A welding machine of up to 500 x 300 mm and 45 kg stands on this shelf in a cart. There are two shelves a cart, 2,000 a year.

It hangs between two upright side panels whose inner faces are 356 mm apart. Each panel has three M8 bolts for it, their nuts on the inside. Take the middle bolt as datum: the others are 188 mm ahead and behind, measured level, on a line that rises 5 degrees to the front. The shelf follows that slope.

Front to back there is room from 280 mm behind the datum to 278 mm ahead. Behind the upper shelf three bolt heads stand 4.5 mm into that room, 34.5 mm below the datum: one midway between the panels and one 155 mm to each side. Another machine may stand underneath, so keep the shelf shallow. Sparks and grinding dust fall on it.

Flat 2 mm sheet would sag under 45 kg, so I fold all four edges down 36 mm. It is mild steel, laser cut, folded and powder coated.

The front fold has the hardest work, since it spans 356 mm with nothing under it. With half the machine's weight on it, 221 x 356 / 8 = 9,800 N·mm. The upright strip has a modulus of 432 mm³, so 23 MPa.

The side folds lie flat against the panels and take the bolts, 17 mm below the top. There the nuts clear the bend and stay hidden under the shelf. On the slope the outer holes are 188.7 mm from the middle one. All are 9.5 mm square, for carriage bolts.

The length is 552 mm, which leaves about 1.4 mm at the front and 3.9 mm at the rear once the shelf is tilted. At the bolt heads behind the upper shelf about 1.4 mm is left. The corners have bend reliefs and a 0.5 mm seam, so no welding is needed.

The model, in CadQuery:

```python
"""Shelf."""

from math import cos, radians
import cadquery as cq

t = 2
bend_r = 2
relief = 2
seam = 0.5
square_hole = 9.5
shelf_l, shelf_w, shelf_h, shelf_drop = 552, 356, 36, 17  # the bolts lie shelf_drop under the top
slope = 5
shelf_bolt_x = 188


def channel(plane, width, legs, length, r=bend_r):
    """A web whose outer face lies on the plane's x axis, and two legs down along y."""
    x, bend = width / 2, r + t
    return (
        cq.Workplane(plane)
        .moveTo(-x, -legs)
        .vLineTo(-bend)
        .tangentArcPoint((bend - x, 0), relative=False)
        .hLineTo(x - bend)
        .tangentArcPoint((x, -bend), relative=False)
        .vLineTo(-legs)
        .hLineTo(x - t)
        .vLineTo(-bend)
        .tangentArcPoint((x - bend, -t), relative=False)
        .hLineTo(bend - x)
        .tangentArcPoint((t - x, -bend), relative=False)
        .vLineTo(-legs)
        .close()
        .extrude(length / 2, both=True)
    )


def pan(length, width, depth, r=bend_r):
    """Four edges folded down, relieved and nearly closed at the corners."""
    stop = t + r + relief
    sheet = channel("YZ", width, depth, length - 2 * stop, r).union(
        channel("XZ", length, depth, width - 2 * stop, r)
    )
    # the inner corners of the web
    sheet = (
        sheet.edges("|Z")
        .filter(
            lambda e: abs(e.Center().x) < length / 2 - stop + 0.1
            and abs(e.Center().y) < width / 2 - stop + 0.1
        )
        .fillet(0.75 * relief)
    )
    long_walls = (
        cq.Workplane("XY", origin=(0, 0, -depth))
        .rarray(1, width - t, 1, 2)
        .rect(length, t)
        .extrude(depth - stop)
    )
    short_walls = (
        cq.Workplane("XY", origin=(0, 0, -depth))
        .rarray(length - t, 1, 2, 1)
        .rect(t, width - 2 * (t + seam))
        .extrude(depth - stop)
    )
    return sheet.union(long_walls).union(short_walls)


bolt_holes = (
    cq.Workplane("XZ")
    .pushPoints([(i * shelf_bolt_x / cos(radians(slope)), 0) for i in (-1, 0, 1)])
    .rect(square_hole, square_hole)
    .extrude(shelf_w, both=True)
)

shelf = pan(shelf_l, shelf_w, shelf_h).translate((0, 0, shelf_drop)).cut(bolt_holes)

result = shelf
```
